We need a hub that carries two folding blades and goes on a motor by hand: push, twist, release. The motor turns against the clock from above. Heights are from the underside of its spokes.

- Bell: four spokes at 90°, 2.4 mm wide, 1.2 mm thick. The free lane between them runs from 7.8 to 10.3 mm radius.
- Shaft: 3 mm, up to +2.3. The bell's centre boss ends at -0.8.
- Spring: 6.6 mm outside, lifts with 6.8 N when its top is at +2.6.
- Blades: eyes with 4.56 mm bore, 2.5 mm thick, pivoting 7.5 mm each side of the axis, each on a wave washer that needs 0.4 mm.
- A bar above, underside at +7.5, takes three 2.2 mm thread-forming screws, on the axis and both pivots.
- 3.9 N thrust, 0.085 N m, and 110 N outward pull from each blade. It must also hold when the motor brakes.
- 20,000 a year.

Thrust and spring both lift the hub, so I let them pull it against the spokes. Four claws reach through the bell and hook under them, which seats the hub squarely. PA6-GF30 is stiff enough for thin claws, and moulding makes them with the hub.

Each claw has a 1.9 mm stem and a 1.1 mm foot. The turning spoke pushes on the stem, so drive torque tightens the joint. A 0.35 mm barb stands on the spoke's other side and holds it in braking. Pressing the hub down frees the barb; the travel is 0.7 mm.

Two claws stand under the plate's ends; the other two are about 4.8 mm out from the plate. With (3.9 + 6.8) / 4 = 2.7 N on each claw, their 1.9 x 1.2 mm carriers bend at about 28 MPa. Drive torque pushes each claw sideways with 85 / (4 x 9.1) = 2.3 N, which adds about 16 MPa. That makes 44 MPa, under half of the 100 MPa or so that moist PA6-GF30 bears.

The plate is 2 mm thick. Three 4.4 mm posts, 2.9 mm high, carry blades and bar, and leave the washers their 0.4 mm. A 3.08 mm bore guides the hub on the shaft.

The model, in build123d:

```python
"""Propeller hub CCW. Heights here are from the motor's seat, 12 mm below the underside of the bell's spokes."""

import math
from functools import cache
from build123d import *

CUT = Mode.SUBTRACT
SIDES = (1, -1)
DRAFT = 0.8
PILOT = 1.8
BEARING_BORE = 3
SHAFT_TOP = 14.3
SPOKE_W = 2.4
SPOKE_Z = 12
SPRING_SEAT = 10.4
SPRING_BOSS_TOP = 11.2
CLAW_LANES = {-1: (5.8, 7.7), 1: (8.1, 10.05)}  # by hand; lugs in the bell shut the other hand's lane
HUB_Z = 14.6
HUB_TOP = 16.6
BAR_Z = 19.5
PIVOT = 7.5
POST_D = 4.4
HUB_TRAVEL = 0.7


def slope(degrees):
    return math.tan(math.radians(degrees))


def rect(x0, x1, y0, y1, r=0):
    return [(x0, y0, r), (x1, y0, r), (x1, y1, r), (x0, y1, r)]


def corners(points):
    """Each corner (x, y, radius) of an outline, with the directions that lead into it and out of it."""
    spots = [Vector(p[0], p[1]) for p in points]
    for k, p in enumerate(points):
        yield spots[k], p[2] if len(p) > 2 else 0, (spots[k] - spots[k - 1]).normalized(), (spots[(k + 1) % len(spots)] - spots[k]).normalized()


def inset(points, by):
    """An outline that runs against the clock, moved inward."""
    moved = []
    for p, r, a, b in corners(points):
        q = p + Vector(-a.Y - b.Y, a.X + b.X) * (by / (1 + a.dot(b)))
        moved.append((q.X, q.Y, r and max(r - math.copysign(1, a.cross(b).Z) * by, 0.2)))
    return moved


def outline(points, plane=Plane.XY, at=0):
    """A face from corners (x, y) or (x, y, radius)."""
    runs = []
    for p, r, a, b in corners(points):
        turn = math.radians(a.get_angle(b)) / 2
        reach = r * math.tan(turn)
        runs.append((p - a * reach, p + (b - a).normalized() * (r / math.cos(turn) - r), p + b * reach) if r else (p,))
    edges = []
    for run, following in zip(runs, runs[1:] + runs[:1]):
        if len(run) > 1:
            edges.append(Edge.make_three_point_arc(*run))
        edges.append(Edge.make_line(run[-1], following[0]))
    return plane.offset(at) * Face(Wire(edges))


def drafted(points, start, end, draft=DRAFT, plane=Plane.XY):
    """The two end sketches of a wall that narrows from start to end."""
    return [outline(points, plane, start), outline(inset(points, abs(end - start) * slope(draft)), plane, end)]


def prism(points, start, end, draft=DRAFT, plane=Plane.XY):
    return Solid.make_loft([f.outer_wire() for f in drafted(points, start, end, draft, plane)], ruled=True)


def peg(spot, start, end, d, draft=0, plane=Plane.XY):
    """A round of diameter d at start, which narrows toward end."""
    base = Plane(plane.from_local_coords((*spot, start)), x_dir=plane.x_dir, z_dir=plane.z_dir * math.copysign(1, end - start))
    high = abs(end - start)
    return Solid.make_cone(d / 2, d / 2 - high * slope(draft), high, base) if draft else Solid.make_cylinder(d / 2, high, base)


CLAW_T, CLAW_STEM, BARB, HUB_R = 1.1, 1.9, 0.35, 4.8
PIVOTS = [(s * PIVOT, 0) for s in SIDES]


def hub_plan(z):
    with BuildSketch(Plane.XY.offset(z)) as sketch:
        SlotCenterToCenter(2 * PIVOT, 7.8)
        with Locations((0, 0), *PIVOTS):
            Circle(HUB_R)
    return sketch.sketch


def claw_throat(hand):
    """The side of a claw that faces its spoke, from the barb's tip to the hub's plate."""
    half = SPOKE_W / 2 + 0.05
    return [(hand * t, z) for t, z in ((half + 0.9, SPOKE_Z - 0.2), (half + 0.35, SPOKE_Z + BARB), (half + 0.05, SPOKE_Z + BARB), (half + 0.05, SPOKE_Z), (-half, SPOKE_Z), (-half, HUB_Z))]


def claw_lane(hand, more=0):
    inner, outer = CLAW_LANES[hand]
    return peg((0, 0), 0, BAR_Z, 2 * (outer + more)) - peg((0, 0), 0, BAR_Z, 2 * inner)


def propeller_hub(hand):
    """Spring and thrust pull four claws against the bell's spokes, which seats the hub squarely."""
    throat, low, (_, outer) = claw_throat(hand), SPOKE_Z - CLAW_T, CLAW_LANES[hand]
    stem = throat[-1][0] - hand * CLAW_STEM
    with BuildPart() as part:
        extrude(hub_plan(HUB_Z), HUB_TOP - HUB_Z)
        add([peg(p, HUB_TOP, BAR_Z, POST_D) for p in [(0, 0), *PIVOTS]])
        add(peg((0, 0), HUB_Z, SPRING_BOSS_TOP + HUB_TRAVEL, 4.9, 1))
        # Bayonet claws and the arms that carry them
        claw = Solid.extrude(outline([(stem + hand * 0.1, low), (throat[0][0], low), *throat, (stem, HUB_Z), (stem, SPOKE_Z)], Plane.XZ), (0, 12, 0)) & claw_lane(hand)
        carrier = prism(rect(*sorted((stem, throat[-1][0])), 0, 12), HUB_Z, HUB_Z + 1.2, 0) & peg((0, 0), 0, BAR_Z, 2 * outer)
        with PolarLocations(0, 4):
            add([claw, carrier])
        add([peg(p, HUB_Z, BAR_Z, PILOT) for p in [(0, 0), *PIVOTS]], mode=CUT)
        add([peg((0, 0), SPRING_SEAT, SHAFT_TOP + HUB_TRAVEL, BEARING_BORE + 0.08), peg((0, 0), SPRING_BOSS_TOP + HUB_TRAVEL, SPRING_BOSS_TOP + HUB_TRAVEL + 0.2, BEARING_BORE + 0.4, 45)], mode=CUT)
    return part.part


@cache
def make_propeller_hub_ccw():
    return propeller_hub(1)


result = make_propeller_hub_ccw()
```
